Inside a barber pole's clear tube turns the striped cylinder that people see, lit from within by a 26 mm lamp tube on its axis and driven at 50 rpm. It is bonded to a wheel at each end, made to suit its bore, with the wheels' flanges 418 mm apart; the assembly is lowered by hand through a 152 mm opening, and all that turns should weigh no more than 2 N, since a small motor's bearing carries it. The stripes must be printable, the light must come through evenly, and 10,000 a year are needed.

Weight and light decide this part. White PET film, 0.5 mm thick, passes and spreads the light. It weighs π × 125.5 × 0.5 × 418 mm³ × 1.38 g/cm³ = 114 g, or 1.1 N, which leaves 0.9 N for the wheels. Film of 1 mm would use up the whole 2 N and more.

The diameter is 126 mm. That leaves 13 mm all round in the 152 mm opening, enough for wheel flanges and an unsteady hand, and keeps the film 50 mm from the lamp's surface, so the bright line of the lamp is softened.

A plain cylinder unrolls to a rectangle, about 394 × 418 mm. It can be printed flat, cut with a steel-rule die, rolled warm over a mandrel and welded along one seam. The seam may show as a faint line when lit.

The model, in CadQuery:

```python
"""Drum. Translucent film, rolled and seam welded; its printed stripes are left off."""

import cadquery as cq

HEIGHT = 690
EXPOSED = 358  # clear length between the collars
PLATE_T = 2
DRUM_D = 126
FILM = 0.5
PARTING = 45
SHAFT_L = 15
BUSH_H = 17
BUSH_BORE_DEPTH = 11
WHEEL_WALL = 2
END_PLAY = 2
SLEEVE_SHOULDER = 5
LOWER_MOUTH, UPPER_MOUTH = (HEIGHT - EXPOSED) / 2, (HEIGHT + EXPOSED) / 2
PLATE_TOP = PARTING + PLATE_T
SHAFT_Z = LOWER_MOUTH - PLATE_TOP
BUSH_Z = SHAFT_Z + SHAFT_L - BUSH_BORE_DEPTH
LOWER_WHEEL_Z = BUSH_Z + BUSH_H
SLEEVE_Z = UPPER_MOUTH + PARTING
UPPER_WHEEL_Z = SLEEVE_Z - SLEEVE_SHOULDER - END_PLAY
DRUM_L = UPPER_WHEEL_Z - LOWER_WHEEL_Z - 2 * WHEEL_WALL

drum = (
    cq.Workplane("XY")
    .circle(DRUM_D / 2)
    .circle(DRUM_D / 2 - FILM)
    .extrude(DRUM_L)
)

result = drum
```
